Design the piece that stops a toothed rubber-like track from walking outward off its wheels, on a robot working under water. One serves each side, 4,000 a year.

Take x outward from the track's outer edge, y from the middle of the side and z from the floor.

- Two 10 mm steel sleeves carry it at y ±62.8, z 89.2. They run from x 1.5 to x 8, between the tensioner axles and an outer plate, and take the clamping force.
- The track dips under a wheel at y ±60, where its middle line is at z 60. Its lower run has tooth tips at about z 21.
- Each of these wheels turns on an 18 mm journal, centred at y ±60, z 92, which ends at x 1.5. Its hub is 23 mm across and ends at x 0.95. Nothing else keeps the wheel from sliding off outward, so this piece must.
- Pulley flange: 54 mm across, centred at y 0, z 110, from x 1 to 3.5.
- Stand-offs: 15 mm across, at y ±52, z 33.

Keep above z 18 to clear floor crests. The track brushes past at up to 0.2 m/s with light side force.

The track rubs on this part in water with no grease, so I choose acetal and mould it, with the flat rubbing face as the parting face.

One bar joins both sleeves, passing 7 mm under the pulley flange. Its ends cover the wheels' hubs, 0.55 mm away, and so keep the wheels on. At each end an 8 mm wide finger hangs at y 67 to 75, clear of the stand-off by 7.5 mm. It crosses the track where it dips and reaches down to z 20. There it overlaps only the tips of the lower run's teeth, by about 1 mm. Going lower would use up the floor clearance, so the upper crossing does most of the guiding.

The body is 5.5 mm thick, cored from the back to a 2.5 mm floor with a 2 mm rim, which keeps it straight and quick to cool. The bosses are 6.4 mm tall against sleeves of 6.5 mm. The screws therefore clamp steel, and the plastic is left 0.1 mm free and cannot creep.

The model, in FreeCAD:

```python
"""Track guide. X is the brief's y and Y its z. Z runs outward from the rubbing face, which lies at the brief's x 1.5; GUIDE_X and SIDE_X count from the robot's middle."""

import math
import FreeCAD as App
import Part
from FreeCAD import Vector

FINE = 0.6
IDLER_Y = 60
IDLER_Z = 92
IDLER_THROW = 4
IDLER_SET = -45
GUIDE_SLEEVE_D = 10
GUIDE_X, GUIDE_T, FINGER_Y, FINGER_W, FINGER_Z = 365.5, 5.5, 71, 8, 20
SIDE_X = 372


def tan(degrees):
    return math.tan(math.radians(degrees))


def polar(r, degrees):
    return r * math.cos(math.radians(degrees)), r * math.sin(math.radians(degrees))


def both(x, y):
    return [(x, y), (-x, y)]


TENSION_SCREW = IDLER_Y + polar(IDLER_THROW, IDLER_SET)[0], IDLER_Z + polar(IDLER_THROW, IDLER_SET)[1]


def outline(points, r, inset, z):
    """A wire at height z through counterclockwise points, its corners rounded by r, then moved inward by the inset."""
    corners = []
    for a, b, c in zip(points[-1:] + points[:-1], points, points[1:] + points[:1]):
        corner = Vector(b[0], b[1], z)
        u = Vector(b[0] - a[0], b[1] - a[1], 0).normalize()
        v = Vector(c[0] - b[0], c[1] - b[1], 0).normalize()
        turn = u.cross(v).z
        setback = r * abs(turn) / (1 + u.dot(v))
        bend = r if turn > 0 else -r
        # inward normals at the start, middle and end of the arc
        n0, n2 = Vector(-u.y, u.x, 0), Vector(-v.y, v.x, 0)
        n1 = (n0 + n2).normalize()
        centre = corner - u * setback + n0 * bend
        corners.append([centre + n * (inset - bend) for n in (n0, n1, n2)])
    edges = []
    for (start, middle, end), following in zip(corners, corners[1:] + corners[:1]):
        edges.append(Part.Arc(start, middle, end).toShape())
        edges.append(Part.LineSegment(end, following[0]).toShape())
    return Part.Wire(edges)


def symmetric(half):
    return half + [(-x, y) for x, y in half[::-1] if x]


def rod(x, y, d, z0, z1, draft):
    """A round feature at x, y: d across at z0, narrowing by the draft toward z1."""
    height = abs(z1 - z0)
    return Part.makeCone(d / 2, d / 2 - height * tan(draft), height, Vector(x, y, z0), Vector(0, 0, z1 - z0))


def cored(x, y, d, z0, z1):
    """A drafted hole that opens at z0 and is d across at z1."""
    return rod(x, y, d + 2 * abs(z1 - z0) * tan(FINE), z0, z1, FINE)


def prism(points, r, inset, z0, z1, draft):
    """The inset outline carried from z0 to z1, narrowing by the draft."""
    narrowed = inset + abs(z1 - z0) * tan(draft)
    return Part.makeLoft([outline(points, r, inset, z0), outline(points, r, narrowed, z1)], True, True)


def rim_and_floor(points, r, z0, z1, rim, floor):
    """A flat piece that is cored out from z1, down to a floor."""
    return prism(points, r, 0, z0, z1, FINE).cut(prism(points, r, rim, z1, z0 + floor, FINE))


near, far, eye = FINGER_Y - FINGER_W / 2, FINGER_Y + FINGER_W / 2, IDLER_Z + 12
half = [(24, 58), (near, 72), (near, FINGER_Z), (far, FINGER_Z), (far, eye), (IDLER_Y - 14, eye), (24, 76)]
guide = rim_and_floor(symmetric(half), 3, 0, GUIDE_T, 2, 2.5)
for x, y in both(*TENSION_SCREW):
    guide = guide.fuse(rod(x, y, GUIDE_SLEEVE_D + 6, 2, SIDE_X - GUIDE_X - 0.1, FINE))
    guide = guide.cut(cored(x, y, GUIDE_SLEEVE_D + 0.2, SIDE_X - GUIDE_X, 0))  # steel sleeves take the clamping force

result = guide.removeSplitter()
Part.show(result)
```
